The left side of a sprayer's engine bay, 400 mm long, needs an upward-opening door that swings 95 degrees, sheds rain and lets hot air out. Positions are in mm from the centreline, above the deck and behind the bay's front edge. The frames at both ends, 4 thick, have corners at (416, 0), (416, 266), (338, 409) and (185, 448). Two hinges with pins at (31.5, 459.5) stand 73 and 318 back; their straps lie on the door and take M4 screws 56.5 and 101.5 from the centreline. A latch with a recessed cup 52 square and four M4 screws 63 apart sits 62 up and 196 back. A start button behind the door, 175 up and 349 back, must be reached with the door shut. A 200 N gas spring pushes on a lug welded inside the front edge, which runs on as a rib 4 thick and 10 deep from the hinge edge to 229 up. 200 a year.

The door follows the frames with four flats in one sheet of 1.5 mm DC01, which folds cleanly and is light to lift. The folds along the bay also stiffen the skin lengthwise.

The hinge edge is the one long free edge that carries load, so it is folded down by 16 mm. This flange stops 7 mm short of each end of the door and so drops between the two frames with 3 mm to spare. It also gives the spring's lug an edge to be welded to.

Hot air leaves by 137 slots of 15 x 5 mm, about 95 cm2, in the two sloping flats, where the heat collects; some rain gets in there too. The start button is reached through a rounded opening of 54 x 66 mm. The latch's cutout is 52.6 mm square, and all screw holes are 4.5 mm.

Laser and brake make the door without tools. The cut edges that hands meet are broken by 0.3 mm before powder coating.

The part in CadQuery (millimetres):

```python
"""Left door. x runs rearward from 2 ahead of the bay's front edge, y to the right from the centreline, so that this door lies at -y, and z up from 353 below the deck."""

import math
import cadquery as cq

SIDES = (-1, 1)  # left, right
EDGE = 0.3  # cut edges of the large outer sheets and tubes are broken by this much
DECK_Z = 353
WAIST_Y = 416
WAIST_Z = 622
ROOF_Y = 339
ROOF_Z = 763
BAY_X = (2, 402)
BAY_Y = 185
BAY_Z = 802
DOOR_T = 1.5
HINGE_XS = (75, 320)
HINGE_Y = 31.5
STRAP_SCREW_YS = (25, 70)
DOOR_LUG_X = 9
DOOR_SECTION = [(HINGE_Y + 3, BAY_Z), (BAY_Y, BAY_Z), (ROOF_Y, ROOF_Z), (WAIST_Y, WAIST_Z), (WAIST_Y, DECK_Z + 2)]  # inside of the right door
DOOR_FLANGE = 16
LATCH_X = 198
LATCH_Z = 415
LATCH_CUP = 52
LATCH_SCREWS = 63
VENT_X, VENT_PITCH, VENT_ROW, VENT_SLOT = 285, 24, 12, (15, 5)
WINDOW = (340, 528, 54, 66)


def folded(section, t, x0, x1):
    """Sheet t thick on the outward side of a section (y, z), from x0 to x1, bent to a radius of t."""
    inner = [cq.Vector(*p) for p in section]
    normals = [cq.Vector(b.y - a.y, a.x - b.x).normalized() for a, b in zip(inner, inner[1:])]
    outer = [
        p + (m + n) * (t / (1 + m.dot(n)))
        for p, m, n in zip(inner, normals[:1] + normals, normals + normals[-1:])
    ]
    sheet = cq.Workplane("YZ", origin=(x0, 0, 0)).polyline(inner + outer[::-1]).close().extrude(x1 - x0)
    for corners, r in ((inner[1:-1], t), (outer[1:-1], 2 * t)):
        for p in corners:
            fold = cq.selectors.NearestToPointSelector(((x0 + x1) / 2, p.x, p.y))
            sheet = sheet.edges(fold).fillet(r)
    return sheet


def cut_edges(sheet, t):
    """The edges between a sheet's two faces and its cuts."""
    through = lambda e: e.geomType() == "LINE" and abs(e.Length() - t) < 1e-4
    return [e for cut in sheet.faces().vals() if any(map(through, cut.Edges())) for e in cut.Edges() if not through(e)]


def vent_slots(columns, first):
    """Staggered rows of slots down a facet; columns gives the number in each row."""
    return [(VENT_X + (k - (n - 1) / 2) * VENT_PITCH, first + row * VENT_ROW) for row, n in enumerate(columns) for k in range(n)]


def rounded_opening(x, z, w, h, r):
    """Cutter for a rounded opening in the upright side of the door."""
    return cq.Workplane("XY").box(w, 4 * DOOR_T, h).edges("|Y").fillet(r).translate((x, -WAIST_Y, z))


def make_door():
    """Gull-wing door."""
    section = [(-y, z) for y, z in DOOR_SECTION]
    door = folded([(section[0][0], BAY_Z - DOOR_FLANGE), *section], DOOR_T, *BAY_X)

    # folded down between the frames
    for x in BAY_X:
        notch = cq.Workplane("XY").box(2 * (DOOR_LUG_X - BAY_X[0]), 10, 4 * DOOR_FLANGE, centered=(True, False, True))
        door = door.cut(notch.translate((x, section[0][0] - DOOR_T, BAY_Z)))

    vents = {1: vent_slots((4, 5, 6, 7, 6, 7, 6, 7, 6, 7, 6), 20), 2: vent_slots((7, 6, 7, 6, 7, 6, 7, 6, 7, 6, 5), 16)}
    for facet, slots in vents.items():
        a, b = section[facet], section[facet + 1]
        plane = cq.Plane(origin=(0, *a), xDir=(1, 0, 0), normal=(0, a[1] - b[1], b[0] - a[0]))
        door = door.cut(
            cq.Workplane(plane)
            .workplane(offset=-2 * DOOR_T)
            .pushPoints(slots)
            .slot2D(*VENT_SLOT)
            .extrude(4 * DOOR_T)
        )

    strap_screws = (
        cq.Workplane("XY", origin=(0, 0, BAY_Z - 2 * DOOR_T))
        .pushPoints([(x, -(HINGE_Y + y)) for x in HINGE_XS for y in STRAP_SCREW_YS])
        .circle(2.25)
        .extrude(4 * DOOR_T)
    )
    corners = [(LATCH_X + u * LATCH_SCREWS / 2, LATCH_Z + v * LATCH_SCREWS / 2) for u in SIDES for v in SIDES]
    latch_screws = (
        cq.Workplane("XZ", origin=(0, -WAIST_Y + 2 * DOOR_T, 0))
        .pushPoints(corners)
        .circle(2.25)
        .extrude(4 * DOOR_T)
    )
    x, z, w, h = WINDOW
    return (
        door.cut(strap_screws)
        .cut(latch_screws)
        .cut(rounded_opening(LATCH_X, LATCH_Z, LATCH_CUP + 0.6, LATCH_CUP + 0.6, 8))
        .cut(rounded_opening(x, z, w, h, h / 4))
    )


def door_edges(door):
    """A door's cut edges, all but the two ends of its flange."""
    return [e for e in cut_edges(door, DOOR_T) if abs(e.Center().y) > DOOR_SECTION[0][0] + 2 * DOOR_T or e.Length() > DOOR_FLANGE]


door = make_door()
result = door.newObject(door_edges(door)).chamfer(EDGE)
```
